The front skirt of a serving robot is a 3 mm ABS shell that hangs outside a flat steel deck. Two of these parts, left and right, stand it on the deck.

Take the axle's middle as centre, with angles from straight ahead:
- The shell's inner wall is 266 mm away at 43 degrees, 265.5 at 52 and 264 at 61, at the level of this part.
- At 52 degrees the deck's edge is 237 mm away. The part rests on the deck's top.
- An M5 screw comes up through the deck at 218 mm and 52 degrees, and is undone at times for service. It reaches 6 mm above the deck.
- Each side carries about 25 N of shell.
- Nothing may show on the outside.

1,200 a year, and one shape should serve both sides.

Nothing may show outside, so the part is bonded to the shell's inner wall and screwed to the deck from below. ABS bonds well to an ABS shell. I rout it from 8 mm sheet, since a laser melts and chars ABS this thick and gives off hydrogen cyanide; being flat, it serves the other side when turned over.

Its outer edge is an arc that follows the wall with 0.1 mm for adhesive. It spans 18 degrees, which gives a bond about 83 mm long and 8 mm high. Its straight inner edge lies about 201 mm from the centre, 35 mm in over the deck, with corners rounded to 8 mm.

The screw is undone for service, so it needs metal: a 6.4 mm hole takes a melted-in M5 insert as long as the sheet is thick. A 6 mm hole would be about 0.4 mm too small for the usual insert, and the surplus plastic would rise in a bead and keep the part off the deck. If the insert's maker gives another figure, that one holds. Between deck and wall the part reaches out 28 mm. There 25 N gives about 1 MPa.

CAD program (CadQuery, mm):

```python
"""Front lug, as it lies on the left: x ahead and y left from the axle's middle, z up from the deck's top."""

import math
import cadquery as cq

LUG_ANGLE, LUG_R, LUG_SCREW_R, LUG_SPAN, LUG_INSERT_HOLE = 52, 204, 218, 9, 6.4
LUG_REACH = (266.134, 265.552, 263.751)  # out to the skirt's inside, along each ray
RIB_T = 8


def polar(r, degrees):
    return (r * math.cos(math.radians(degrees)), r * math.sin(math.radians(degrees)))


angles = [LUG_ANGLE + k * LUG_SPAN for k in (-1, 0, 1)]
edge = [polar(r, angle) for r, angle in zip(LUG_REACH, angles)]

result = (
    cq.Workplane("XY")
    .moveTo(*edge[0])
    .threePointArc(edge[1], edge[2])
    .lineTo(*polar(LUG_R, angles[2]))
    .lineTo(*polar(LUG_R, angles[0]))
    .close()
    .extrude(RIB_T)
    .edges("|Z")
    .filter(lambda e: math.hypot(e.Center().x, e.Center().y) < LUG_SCREW_R)
    .fillet(RIB_T)
    .faces(">Z")
    .workplane(origin=(0, 0, 0))
    .pushPoints([polar(LUG_SCREW_R, LUG_ANGLE)])
    .hole(LUG_INSERT_HOLE)
)
```
